- Purpose: keep the light of nearby lamps out of a camera lens, between the lens and its window.
- Datum: the line of sight where it crosses the housing's front face; z towards the window.
- Housing: flat round a 21 mm square opening.
- Lens: nose 10 mm across, reaching z 1.5 at its full width. It views a cone of 30°.
- Window: glass, 25 mm square, back face at z 6.5.
- Laser: a tube 4 mm across at (−7, 7.5), with x to the right and y up as seen from the lens, ending at z 5.5. Its beam must pass.
- Room: a 26 mm square hole through the lamp board and its lens plate.
- Heights may vary by a tenth or two; the light joint must stay closed and mustn't strain the glass.
- Inside a sealed case, up to about 75 °C. 4,000 a year.

A rigid tube would either leave a gap or press hard on the glass, so the baffle is soft: black EPDM, compression-moulded and parted at its back face.

It is 25 mm square, which leaves 0.5 mm all round in the lamp board's hole and a 2 mm land on the housing. It is 6.8 mm high in a space of 6.5, so the window squeezes it by 0.3 mm and closes the joint.

The inside is stepped. Near the window it is 22 mm square, with a lip 1.5 mm thick that yields easily. Deeper down it is 19.6 mm square with 2.7 mm walls, still clear of the laser tube and far outside the view.

The floor is 1.5 mm thick. Its 9.6 mm hole grips the 10 mm lens nose, which holds the baffle in place and shuts out light from behind. A 4 mm hole fits the laser tube.

CAD program (FreeCAD, mm):

```python
"""Baffle, drawn unsqueezed. Here z runs from the window towards the lens, and the brief's datum lies at (-4, 0, 10)."""

import FreeCAD as App
import Part
from FreeCAD import Vector

FRONT_SEAM = 10
LENS_X = -4
FACE_T = 2
PANE_T = 1.5
CAMERA_PANE = 25
PANE_TOP = FACE_T + PANE_T
BAFFLE_STEPS, BAFFLE_SQUEEZE, BAFFLE_GRIP = [(22, 6), (19.6, 8.5)], 0.3, 0.4
NOSE_D = 10
LASER_AT = (-11, 7.5)
LASER_D = 4

front = PANE_TOP - BAFFLE_SQUEEZE


def block(size, radius, top):
    box = Part.makeBox(size, size, top - front, Vector(LENS_X - size / 2, -size / 2, front))
    uprights = [e for e in box.Edges if e.BoundBox.ZLength > 1]
    return box.makeFillet(radius, uprights)


baffle = block(CAMERA_PANE, 2, FRONT_SEAM)
for size, top in BAFFLE_STEPS:
    baffle = baffle.cut(block(size, 1.5, top))

for (x, y), d in [((LENS_X, 0), NOSE_D - BAFFLE_GRIP), (LASER_AT, LASER_D)]:
    baffle = baffle.cut(Part.makeCylinder(d / 2, FRONT_SEAM + 1, Vector(x, y, 0)))

result = baffle
Part.show(result)
```
